The housing holds a robot's touch screen and hangs from a tilt hinge. Datum: the hinge axis, middle of the hinge; y toward the viewer with the screen upright, mm. From there the screen's foot swings up to 25 degrees toward the viewer; the housing goes on at 10.

- Screen: 268 x 168 x 5, 0.72 kg, centre 123 below the axis, face at y 5.5. On its back a box, 110 x 96, ends at y -9.5, with M4 threads on a 75 square.
- Front frame: 296 x 196, seated at y 7, with posts for 2.2 screws at x ±138, ±87 about the centre.
- Right: servo horn, face at x 38.5, four M3 threads on a 9 radius; 6 N m at most.
- Left: axle neck 19.5, flange seat at x -45.5, three 2.9 screws on a 14 radius. The screen's lead, 3.5 thick, already hangs out there when the housing goes on. It plugs into a USB-C socket on the screen's tail, 15 x 8 x 16, which is glued into the left neck at x -60, y -6 to 2, its mouth 22 below the axis.
- Round caps snap in at x ±76.
- A fixed cover, radius 24, fills x ±37.8.
- Column face at y -25; a pad's top 237 below the axis.

120 a year.

Drums, ribs and shell in one piece mean no joints in the torque's path. At 120 a year only powder printing makes that shape affordable, so the housing is nylon with 2.5 mm walls.

The drums have the cover's 24 mm radius. Their inner walls are 7 mm thick, because the servo's peak puts 6 N m / (4 x 9 mm) = 167 N on each horn screw.

Below them the torque enters a thin box. Ribs of 4 mm run from both necks to a frame round the screen's box, closest together at the driven right side, and a beam ties the necks together.

The back lies at y -12, 13 mm clear of the column. Four 4.5 mm holes hold the screen, and 2.8 mm holes take the frame's screws. That leaves 0.6 mm of room over the 276 mm between them, while powder prints scatter by about 0.3%, or 0.8 mm each, so two from different builds can differ by 1.7 mm. Wider holes alone wouldn't cure that, because the outlines would still not meet. So each housing is printed in one build with its frame, side by side and laid the same way, where both shrink alike. The two are tried together before they are painted and stay a pair: one that doesn't go together is printed again, and a spare frame comes with its housing.

A 5 mm slot through the left drum, toward the column, lets the lead slip in. Both drums are open at their ends, with a groove for the caps and a notch to pry them off.

The part in build123d (millimetres):

```python
"""Display housing."""

import math
from build123d import *

def four(x, y, about=(0, 0)):
    return [(about[0] + u * x, about[1] + v * y) for v in (-1, 1) for u in (1, -1)]


def ring(radius, count, start=0, about=(0, 0)):
    turns = [math.radians(start + 360 * k / count) for k in range(count)]
    return [(about[0] + radius * math.cos(t), about[1] + radius * math.sin(t)) for t in turns]


CLEAR = {3: 3.4, 4: 4.5, 5: 5.5, 6: 6.6}  # clearance holes
PILOT = {2.2: 1.8, 2.9: 2.3}  # pilot holes for thread-forming screws
PRINT_WALL = 2.5
DRUM_R = 24
DRUM_X = 78
TILT = 10
PANEL_W, PANEL_H, PANEL_TOP, PANEL_R, PANEL_RIM, PANEL_BACK = 296, 196, -25, 8, (-3, 7), -12
PANEL_MID = PANEL_TOP - PANEL_H / 2
PANEL_SCREWS = four(138, 87, (0, PANEL_MID))
PANEL_HOLE = 2.8  # 0.3 of play all round a 2.2 screw, for a housing and frame printed as a pair in one build
RECESS_X, RECESS_Z, RECESS_DEPTH, PIN_HOLE = 140, (-194, -119), 0.6, (1, -138)  # at the right edge
SCREEN = (268, 168, 5)
VESA = four(37.5, 37.5, (0, PANEL_MID))
SCREEN_FACE, SCREEN_BOX = PANEL_RIM[1] - 1.5, (110, 96)  # the box on the screen's back
PANEL_RIB, PANEL_RIB_Y, PANEL_RIB_PLAY = 4, SCREEN_FACE - SCREEN[2] - 0.5, 1  # ribs lead the hinge's torque to a frame round that box
NECK_RIBS = (-74, -42, 34, 42, 50, 58, 74)  # closest at the right neck, which the servo drives
NECK_BEAM_Y = 2  # a beam ties the necks together, above the screen and under the bezel's lip
EAR_X = 38.5
EAR_WALL = 7
HORN_HOLES = ring(9, 4, 45)
AXLE_HOLES = ring(14, 3, 90)
DRUM_CATCH = 10
PRY_NOTCH = (8, 1.5)
AXLE_NECK = 19.5
LEAD_X = -60
LEAD_WAY = (16, (-6, 3))
LEAD_SLOT = 5  # through the left ear and drum, toward the column: the screen's lead slips in as the display goes on
FRONT = (0, 1, 0)
BACK = (0, -1, 0)
STANDING, HANGING = (Align.CENTER, Align.CENTER, Align.MIN), (Align.CENTER, Align.CENTER, Align.MAX)
CUT = Mode.SUBTRACT


def before(y, points):
    return [Location((x, y, z), (-90, 0, 0)) for x, z in points]


def behind(y, points):
    return [Location((x, y, z), (90, 0, 0)) for x, z in points]


def right_of(x, points):
    return [Location((x, y, z), (0, 90, 0)) for y, z in points]


def left_of(x, points):
    return [Location((x, y, z), (0, -90, 0)) for y, z in points]


def upright(y):
    """The plane of x and z at this y; a negative extrusion runs forward."""
    return Plane.XZ.offset(-y)


def holes(places, d, depth):
    with Locations(*places):
        Cylinder(d / 2, depth, align=HANGING, mode=CUT)


def bosses(places, d, height):
    with Locations(*places):
        Cylinder(d / 2, height, align=STANDING)


def block(x, y, z, mode=Mode.ADD):
    """A box between two values on each axis; one number is a width about zero."""
    spans = [sorted(v) if isinstance(v, tuple) else (-v / 2, v / 2) for v in (x, y, z)]
    with Locations(tuple((a + b) / 2 for a, b in spans)):
        Box(*(b - a for a, b in spans), mode=mode)


def panel_body(inset):
    """The display's housing as a solid, with its crowned back."""
    with BuildPart() as body:
        for y, less in ((PANEL_RIM[0], 0), (PANEL_RIM[0] - 4.5, 0.3), (PANEL_BACK + 1.5, 0.65), (PANEL_BACK, 1)):
            with BuildSketch(upright(y + inset)):
                with Locations((0, PANEL_MID)):
                    RectangleRounded(PANEL_W - 2 * inset - 150 * less, PANEL_H - 2 * inset - 70 * less, PANEL_R - inset + 14 * less)
        loft()
        extrude(body.faces().sort_by(Axis.Y)[-1], amount=PANEL_RIM[1] - PANEL_RIM[0], dir=FRONT)
        if not inset:
            split(bisect_by=upright(PANEL_RIM[1]), keep=Keep.TOP)
    return body.part


def panel_ribs():
    """A frame round the screen's box, and ribs from it up into both necks. The screen's lead passes a gap in its top."""
    half = SCREEN_BOX[1] / 2 + PANEL_RIB_PLAY
    top, hanging = PANEL_MID + half, (Align.CENTER, Align.MAX)
    with BuildSketch() as plan:
        with Locations((0, PANEL_MID)), GridLocations(0, 2 * half + PANEL_RIB, 1, 2):
            Rectangle(2 * NECK_RIBS[-1] + PANEL_RIB, PANEL_RIB)
        with Locations((LEAD_X - PANEL_RIB, PANEL_TOP)):
            Rectangle(LEAD_WAY[0], PANEL_TOP - top, align=hanging, mode=CUT)
        for x in NECK_RIBS:
            with Locations((x, PANEL_TOP)):
                Rectangle(PANEL_RIB, PANEL_TOP - (top if abs(x) < SCREEN_BOX[0] / 2 else PANEL_MID - half), align=hanging)
    return plan.sketch


end = DRUM_X - 2
with BuildPart() as recess:
    block((RECESS_X, PANEL_W), (PANEL_BACK, PANEL_RIM[1] - 2), RECESS_Z)
    add(panel_body(RECESS_DEPTH), mode=CUT)
with BuildPart() as hollow:
    add(panel_body(PRINT_WALL))
    extrude(upright(PANEL_RIB_Y) * panel_ribs(), amount=PANEL_RIB_Y - PANEL_BACK, dir=BACK, mode=CUT)
    block((NECK_RIBS[1] - PANEL_RIB / 2, end), (PANEL_BACK, NECK_BEAM_Y), (PANEL_MID + SCREEN[1] / 2 + PANEL_RIB_PLAY, PANEL_TOP), CUT)
with BuildPart() as housing:
    add(panel_body(0))
    add(recess.part, mode=CUT)
    holes(right_of(PANEL_W / 2, [PIN_HOLE]), 2, PRINT_WALL + 1)
    for side in (1, -1):
        block((side * EAR_X, side * end), (-9, PANEL_RIM[1]), (PANEL_TOP - 16, 0))
    bosses(right_of(EAR_X, [(0, 0)]) + left_of(-EAR_X, [(0, 0)]), 2 * DRUM_R, end - EAR_X)
    add(hollow.part, mode=CUT)
    holes(right_of(end, [(0, 0)]) + left_of(-end, [(0, 0)]), 2 * (DRUM_R - PRINT_WALL), end - EAR_X - EAR_WALL)
    holes(right_of(end - DRUM_CATCH, [(0, 0)]) + left_of(DRUM_CATCH - end, [(0, 0)]), 2 * (DRUM_R - PRINT_WALL + 0.9), 4)
    block((LEAD_X - LEAD_WAY[0] / 2, LEAD_X + LEAD_WAY[0] / 2), LEAD_WAY[1], (PANEL_TOP - 14, 0), CUT)  # seat of the screen's socket, whose tail goes on down into the box
    with Locations(Rot(-TILT, 0, 0)):
        block((-end, -EAR_X), (-DRUM_R, 0), LEAD_SLOT, CUT)
    for side in (1, -1):  # a blade lifts each cap here
        block((side * (end - PRY_NOTCH[1]), side * end), (0, DRUM_R), PRY_NOTCH[0], CUT)
    holes(right_of(EAR_X + EAR_WALL, HORN_HOLES), CLEAR[3], EAR_WALL)
    holes(left_of(-EAR_X - EAR_WALL, [(0, 0)]), AXLE_NECK + 0.2, EAR_WALL)
    holes([left_of(-EAR_X - EAR_WALL, [(0, 0)])[0] * Pos(x, y) for x, y in AXLE_HOLES], PILOT[2.9], EAR_WALL)
    bosses(before(PANEL_RIM[0] + 0.5, PANEL_SCREWS), 9, 4.5)
    holes(behind(-10, PANEL_SCREWS), 4.8, 8.5)
    holes(behind(-10, PANEL_SCREWS), PANEL_HOLE, 12)
    holes(behind(PANEL_BACK, VESA), CLEAR[4], PRINT_WALL)

result = housing.part
```
